In a helicopter's swashplate this ring turns with the rotor, tilts on a ball joint and passes control movements to the blades. Datum: the mast's axis and the plane of the link balls.

- Ball joint: outer race 22 mm across and 7 mm wide, centred on the plane. It goes in from above and must not shift.
- Mast: 12 mm. The ring tilts 12° each way round it.
- Bearings: two, 30 x 37 x 4 mm, stacked from 8.5 to 16.5 mm below the plane. They must keep their running clearance. A ring under them takes four M2.5 screws on a 12.7 mm radius.
- Links: four balls at 33 mm radius, 90° apart. Their M2.5 screws are tangential, and each ball seats 5 mm from its centre.
- Load: 17 N on each of two opposite links; up to 370 N on one in a jam.
- Room: 40 mm radius near the plane.
- 150 a year.

Thin walls, small threads and a jam load of 370 N ask for a strong light metal, so the ring is milled from 7075-T6 in two main set-ups.

The ball joint's seat is bored from above to 21.99 mm, a tight fit, and ends on a shoulder 3.5 mm below the plane, which centres the race. Below it the bore is 20 mm. At 12° of tilt the mast's flank reaches 9.6 mm from the axis at the ring's foot, so it just clears.

The bearings slide onto a spigot of 29.98 mm. A press fit would stretch their thin inner rings and use up the clearance. The spigot is 8 mm long and has a shoulder above.

Four arms carry lugs 5 mm thick, so the M2.5 screws thread straight into them. Arms and lugs end within 38.3 mm of the axis.

The model, in OpenSCAD:

```openscad
// Inner swash ring.

$fn = 180;

PITCH = 0.45;  // coarse thread, M2.5
LEAD_IN = 0.4;
BEARING_PRESS = 0.01;  // the seats come out as fit M7; the rings go in with retaining compound
SLIP = 0.02;  // a shaft that slides into its bearings is this much under size
INNER_R = 33;
BALL_STAND = 5;
LUG_T = 5;
SWASH_BALL = [12, 22, 7, 10, 18];  // GE12C: bore, outside, outer width, ball width, sphere
SWASH_BEARING = [30, 37, 4];
SWASH_SPIGOT = SWASH_BEARING[0] - SLIP;  // the thin bearings are tight in the outer ring only, and slide onto the inner one
SWASH_RING_Z = [-17.5, -8.5];
INNER_KEEPER = [20.4, 32, 12.7, 4];

low = SWASH_RING_Z[0] + 1;
seat = SWASH_SPIGOT / 2;
half = 4;
eps = 0.01;

// A flat-ended hole, down from the origin, with a lead-in.
module bore(d, depth, chamfer_by) {
    rotate_extrude()
        polygon([
            [0, eps], [d / 2 + chamfer_by, eps], [d / 2 + chamfer_by, 0],
            [d / 2, -chamfer_by], [d / 2, -depth], [0, -depth]
        ]);
}

// A blind thread, up from the origin, and the tap drill's hole beyond it.
module tapped(size, depth) {
    core = (size - PITCH) / 2;
    end = depth + 2 * PITCH;
    rotate_extrude()
        polygon([
            [0, -eps], [size / 2, -eps], [size / 2, depth],
            [core, depth], [core, end], [0, end + core / tan(59)]
        ]);
}

module keeper_screws(keeper) {
    count = keeper[3];
    for (k = [0 : count - 1])
        rotate(k * 360 / count + (count % 2 == 0 ? 45 : 0))
            translate([0, keeper[2], low])
                children();
}

// its ball stands beside it, on the leading side
module arm() {
    translate([0, -BALL_STAND, 0])
        rotate([90, 0, 0])
            linear_extrude(LUG_T)
                difference() {
                    union() {
                        translate([INNER_R, 0]) circle(half);
                        translate([seat, -half]) square([INNER_R - seat, 2 * half]);
                    }
                    translate([INNER_R, 0]) circle(d = 2.5);
                }
}

module plan() {
    // sharp inside corners are rounded, as the cutter leaves them
    offset(r = -2.5) offset(delta = 2.5)
        union() {
            circle(seat + 2);
            for (a = [0 : 90 : 270])
                rotate(a)
                    translate([0, -BALL_STAND - LUG_T])
                        square([24, LUG_T]);
        }
}

module spigot() {
    rotate_extrude()
        polygon([
            [0, low], [seat - LEAD_IN, low], [seat, low + LEAD_IN],
            [seat, SWASH_RING_Z[1]], [seat + 1, SWASH_RING_Z[1]],
            [seat + 1, 0], [0, 0]
        ]);
}

module ring() {
    difference() {
        union() {
            translate([0, 0, -half]) linear_extrude(2 * half) plan();
            for (a = [0 : 90 : 270]) rotate(a) arm();
            spigot();
        }
        translate([0, 0, half])
            bore(SWASH_BALL[1] - BEARING_PRESS, half + SWASH_BALL[2] / 2, LEAD_IN);
        translate([0, 0, low - 1]) cylinder(r = 10, h = half - low + 2);
        keeper_screws(INNER_KEEPER) tapped(2.5, 5.5);
    }
}

ring();
```
